Two parallel rails carry a sliding carriage across a plant trimmer; design the rail, 300 a year. Datum: the middle of its length.

Each end sits in a 200 mm sleeve, 32.6 mm square inside. With the machine narrow, the sleeves cover 355 to 555 mm each side of the middle. Each can move 60 mm outward. An M6 stud comes down through each sleeve, at ±387 when narrow, into a 28 × 22 × 4 mm nut plate inside the rail, and clamps the two together. A third clamp of the same kind starts at +258 and moves 72 mm outward. The rail itself must stop all three at the ends of their travel.

The carriage slides on plastic pads above and below the rail, and on rollers at its side. Carriage and cutter weigh about 12 kg, shared by two rails. Expect rain, grit and plant sap.

Pads and rollers would wear through any paint, so the rail is bare polished 304 tube. At 32 mm square it slides in the 32.6 mm sleeves with 0.6 mm of play, and its 30 mm inside takes the nut plate crosswise, with 1 mm at each end of its 28 mm, so the plate can't turn.

At the wide setting 830 mm is unsupported. Half of 12 kg is about 60 N, so the moment is 60 × 0.83 / 4 = 12.5 N m. A 1 mm wall gives 1,242 mm³ and 10 N/mm², with about 0.2 mm of sag.

It is sawn to 1,000 mm, which leaves 85 mm in each sleeve when wide. Three slots, 6.6 mm wide, are cut in the top wall only. They are 66.2, 78.2 and 66.2 mm long, centred at −417, +294 and +417. Each is the travel plus 6.2 mm, so the 6 mm stud meets the slot's end as the stop.

The part in OpenSCAD (millimetres):

```openscad
// Bridge rail.

$fn = 96;
eps = 0.01;

TRACK_OUT = 60;
TUBE_R = 2;  // corner of the square tubes
CLEAR_6 = 6.6;  // clearance hole
BRIDGE_HALF = 555;
SLEEVE_L = 200;
KNOB_FROM_END = 32;
BEAM = 32;
BEAM_WALL = 1;
BEAM_L = 1000;
KNOB_Y = BRIDGE_HALF - SLEEVE_L + KNOB_FROM_END;
ANCHOR_Y = 258;
ANCHOR_L = 50;
ANCHOR_TRAVEL = BRIDGE_HALF - SLEEVE_L - ANCHOR_Y - ANCHOR_L / 2;

module rounded_rect(w, h, r) {
    offset(r = r)
        square([w - 2 * r, h - 2 * r], center = true);
}

module tube(w, h, wall, r = TUBE_R) {
    difference() {
        rounded_rect(w, h, r);
        rounded_rect(w - 2 * wall, h - 2 * wall, r - wall);
    }
}

// start and travel of each knob's stud
RAIL_SLOTS = [
    [-KNOB_Y - TRACK_OUT, TRACK_OUT],
    [ANCHOR_Y, ANCHOR_TRAVEL],
    [KNOB_Y, TRACK_OUT]
];

// slot along y, length measured over its round ends
module slot(length, width) {
    hull()
        for (side = [-1, 1])
            translate([0, side * (length - width) / 2])
                circle(d = width);
}

module rail_slots() {
    for (s = RAIL_SLOTS)
        translate([0, s[0] + s[1] / 2])
            slot(s[1] + 6.2, CLEAR_6);
}

module rail() {
    difference() {
        rotate([90, 0, 0])
            linear_extrude(height = BEAM_L, center = true)
                tube(BEAM, BEAM, BEAM_WALL);
        translate([0, 0, BEAM / 2 - 2 * BEAM_WALL])
            linear_extrude(height = 2 * BEAM_WALL + eps)
                rail_slots();
    }
}

rail();
```
